- Keeps a battery pack from rattling in a robot that vibrates and may be set down hard.
- Datum: the centre of a pocket in the chassis floor, z = 0 on the floor.
- Pocket: 32.8 x 66.8 mm.
- Battery: 32 x 66 x 12 mm, 62 g, corner radius 2, edges rounded 1 mm.
- A rigid strap crosses above the battery with its underside at z = 13.3.
- The robot works upright, any way round; the fan turns at up to 21,000 rpm.
- Dry, 5 to 40 °C, a little warmer while charging.
- Make 50,000 a year.

Between floor and strap there are 13.3 mm, and the battery takes 12. The remaining 1.3 mm must be filled by something that always pushes back, whatever the pack's real thickness. I use 2 mm foam: squeezed to 1.3 mm it is about a third thinner, which holds the pack firmly against the strap without loading its cells much.

The pad is 30 x 64 mm, 1 mm smaller than the battery on every side. It therefore supports nearly the whole face, but doesn't bulge up beside the pack when squeezed, and it drops into the pocket easily. The corners are rounded 2 mm.

A flat piece like this needs no mould; a steel-rule die cuts it from sheet. It is glued to the floor, so it stays there when the battery is changed.

The part in CadQuery (millimetres):

```python
"""Battery pad."""

import cadquery as cq

BATTERY = (32, 66, 12)

# The pad is 1 mm smaller than the battery all round
result = (
    cq.Workplane("XY")
    .rect(BATTERY[0] - 2, BATTERY[1] - 2)
    .extrude(2)
    .edges("|Z")
    .fillet(3 - 1)
)
```
